We need the air cylinder of a hand-held riveting gun, 600 a year. Heights are from its foot, all on one axis.

An 80 mm piston with lip seal and guide tape lies between 10 and 20.5 mm and rises 62.5 mm. A cap, M82 × 1, closes the foot; its shoulder lands at 5.5 mm and its O-ring seals in the 80 mm bore just above. A cover, 79.9 mm across with a 76.9 mm spigot on top, comes in from below. It must be stopped at 89 mm and presses upward with the full piston force.

A plastic grip stands on top, at 92 mm, held by four M5 screws on a 65 mm square that reach 7.6 mm in. It must carry none of that force.

The air is at 7 bar at most, so cap and cover are pushed apart with 3.5 kN. The gun is lifted all day, so keep it light. Nothing limits the outside.

The piston needs a smooth, hard bore and the gun needs low weight, so I turn the chamber from 6061, hone the bore and hard anodise it.

The cover's stop is a lip left in the bore: 77 mm across and 3 mm high, from 89 to 92 mm. It takes the 3.5 kN on about 257 mm², or 14 MPa, so the load goes from lip to cap through the wall and never reaches the grip.

The outside is 86 mm, and 87 mm in the upper part. That leaves at least 3 mm of wall round the bore, where 7 bar gives only 0.7 × 80 / 6 = 9 MPa. Above the rounded foot, the cap's thread relief, 82.4 mm, is the thinnest place with 1.8 mm.

Four M5 holes on a 65 mm square lie outside an 88 mm rim, so the top grows a lug round each and is milled away between them. The lugs run out in a cone below, which leaves metal round the 9 mm threads.

The model, in FreeCAD:

```python
"""Air chamber."""

import math
import FreeCAD as App
import Part
from FreeCAD import Vector

COARSE = {2.5: 0.45, 3: 0.5, 4: 0.7, 5: 0.8, 6: 1}
AIR_BORE = 80
CHAMBER_D, CHAMBER_H, CHAMBER_STEP = 86, 92, 56
FLANGE_R, LUG_R, LUG_H, BOLT_XY = 44, 6.6, 8, 32.5
CAP_THREAD = 82
CAP_SEAT = 5.5
LIP_D, LIP_Z = 77, 89  # the top cover bears on this lip of the chamber, so no air force passes through the grip
CROWN_R = 1.5

# (diameter, z) up the outside, then down the bore
OUTER = [(CHAMBER_D, CROWN_R), (CHAMBER_D, CHAMBER_STEP), (CHAMBER_D + 1, CHAMBER_STEP + 0.5), (CHAMBER_D + 1, 72),
         (106, CHAMBER_H - LUG_H), (106, CHAMBER_H)]
INNER = [(LIP_D + 1, CHAMBER_H), (LIP_D, CHAMBER_H - 0.5), (LIP_D, LIP_Z), (AIR_BORE, LIP_Z),
         (AIR_BORE, CAP_SEAT + 0.5), (AIR_BORE + 1, CAP_SEAT), (CAP_THREAD + 0.4, CAP_SEAT),
         (CAP_THREAD + 0.4, CAP_SEAT - 1.5), (CAP_THREAD, CAP_SEAT - 1.5), (CAP_THREAD, 0)]


def half_section():
    """The face that the chamber is revolved from."""
    ring = OUTER + INNER + [(CHAMBER_D - 2 * CROWN_R, 0)]
    points = [Vector(d / 2, 0, z) for d, z in ring]
    bulge = CROWN_R * math.sqrt(0.5)
    middle = Vector(CHAMBER_D / 2 - CROWN_R + bulge, 0, CROWN_R - bulge)
    crown = Part.Arc(points[-1], middle, points[0]).toShape()
    return Part.Face(Part.Wire(Part.makePolygon(points).Edges + [crown]))


def hole(at, along, d, depth):
    """The room of a flat-ended hole."""
    return Part.makeCylinder(d / 2, depth, at, along)


def tapped(at, along, d, depth, beyond=1.5):
    """The room of a blind thread, and of its core hole beyond it."""
    core = hole(at, along, round(d - COARSE[d], 1), depth + beyond)
    return hole(at, along, d, depth).fuse(core).removeSplitter()


def polar(r, a):
    return Vector(r * math.cos(math.radians(a)), r * math.sin(math.radians(a)), 0)


def flange_outline():
    """The chamber's circle, drawn out to a lug at each of the four screws."""
    reach = BOLT_XY * math.sqrt(2)
    spread = math.degrees(math.acos((FLANGE_R - LUG_R) / reach))
    edges = []
    for a in (45, 135, 225, 315):
        lug = [polar(reach, a) + polar(LUG_R, a + k * spread) for k in (-1, 0, 1)]
        rim = [polar(FLANGE_R, b) for b in (a - spread, a + spread, a + 45, a + 90 - spread)]
        edges += [Part.LineSegment(rim[0], lug[0]).toShape(), Part.Arc(*lug).toShape(),
                  Part.LineSegment(lug[2], rim[1]).toShape(), Part.Arc(*rim[1:]).toShape()]
    return Part.Face(Part.Wire(edges))


BOLTS = [(sx * BOLT_XY, sy * BOLT_XY) for sx in (1, -1) for sy in (1, -1)]

chamber = half_section().revolve(Vector(0, 0, 0), Vector(0, 0, 1), 360)
chamber = chamber.common(flange_outline().extrude(Vector(0, 0, CHAMBER_H))).removeSplitter()
chamber = chamber.cut([tapped(Vector(x, y, CHAMBER_H), Vector(0, 0, -1), 5, 9) for x, y in BOLTS])

result = chamber
Part.show(result)
```
